One press with a thumb must free the dust bin of a robot vacuum, and pushing the bin home must lock it again by itself. Design the button together with its catch. It rides on the bin. Datum: the floor under the robot's centre, y rearward, z up, mm.

The guide is a 13.9 hole at y 149, ending flush at z 79. It ends below in a step 17 across at z 73. Under that the housing is open round the button, and a way 11.5 wide leads forward through its front wall. A coil spring, 6 across, stands on the lid at z 65 and pushes up with 2 N at rest and 3.6 N when pressed. Travel is 2.5.

The catch must hold in a slot of the robot's deck: deck z 71.5 to 74, slot x ±8, y 124 to 132. The bin goes in forward and comes out rearward. The dust duct's rubber boot presses on its front and so holds it back against the catch. Allow for a 30 N tug by someone who forgets to press. Yearly need: 50,000.

Button, arm and hook are one ABS moulding, so there is nothing to assemble or to lose.

The cap is 13.6 mm across and hollow, so the spring sits inside it and pushes on the 1.8 mm top. A collar of 16.6 mm meets the guide's step at 73 mm and keeps the button in. Its foot is at 67.5 mm and lands on the lid after exactly 2.5 mm.

The arm, 11 x 2.2 mm, runs forward under the deck with 0.9 mm to spare. At its end the hook rises to 72.6 mm and overlaps the deck by 1.1 mm. Pressed fully, it clears by 1.4 mm. Its front slopes at about 20 degrees, for the deck's edge to push it down as the bin slides in. The button doesn't slide down for this: the edge presses 18 to 21 mm ahead of the button's axis, the guide holds only 6 mm of the button's height, and ABS on ABS, with a friction of 0.3 or more, binds there. The hook can only tip, about the collar's rear edge 26 mm behind it. The play in the guide, 0.4 mm over 5.4 mm of height, lets it down by about 2 mm, so it tips clear with about 0.9 mm to spare, against the spring alone. A hook up to 73.6 mm would hold more of the deck's edge, but it would need 2.1 mm, and a slightly tight hole would stop it. Its rear face is upright and holds.

A 30 N tug acts about 2.6 mm above the arm's middle. Bending and pull together give some 10 MPa, which ABS takes easily.

The part in CadQuery (millimetres):

```python
"""Release button."""

import cadquery as cq

THIN = 1.8  # the cap's top
HEIGHT = 79
DECK_Z = 71.5
DECK_TOP = DECK_Z + 2.5
BIN_TOP = 65
BUTTON_Y = 149
BUTTON_D = 13.6
BUTTON_TRAVEL = 2.5
LATCH_SLOT, LATCH_HALF = (-8, 8, 124, 132), 5.5

BUTTON_FLANGE_Z = 73
BUTTON_ARM = (68.4, 70.6)

r, foot = BUTTON_D / 2, BIN_TOP + BUTTON_TRAVEL
low, high = BUTTON_ARM
catch = LATCH_SLOT[3] - 0.05  # the boot holds the bin back against its hook

button = (
    cq.Workplane("XZ", origin=(0, BUTTON_Y, 0))
    .polyline([
        (r - 1.7, foot),
        (r + 1.5, foot),
        (r + 1.45, BUTTON_FLANGE_Z),
        (r, BUTTON_FLANGE_Z),
        (r - 0.1, HEIGHT),
        (0, HEIGHT),
        (0, HEIGHT - THIN),
        (r - 1.85, HEIGHT - THIN),
    ])
    .close()
    .revolve(360, (0, 0, 0), (0, 1, 0))
    .faces(">Z").edges().fillet(0.6)
)

arm_start, arm_end = catch - 6.5, BUTTON_Y - r + 1
arm = (
    cq.Workplane("XY", origin=(0, arm_start, low))
    .box(2 * LATCH_HALF, arm_end - arm_start, high - low, centered=(True, False, False))
)

# the hook, with its lead-in; it is low enough to tip under the deck within the guide's play
hook = (
    cq.Workplane("YZ")
    .polyline([
        (catch, high),
        (catch, DECK_TOP - 1.4),
        (catch - 1, DECK_TOP - 1.4),
        (catch - 6.5, high),
    ])
    .close()
    .extrude(LATCH_HALF, both=True)
)

result = button.union(arm).union(hook)
```
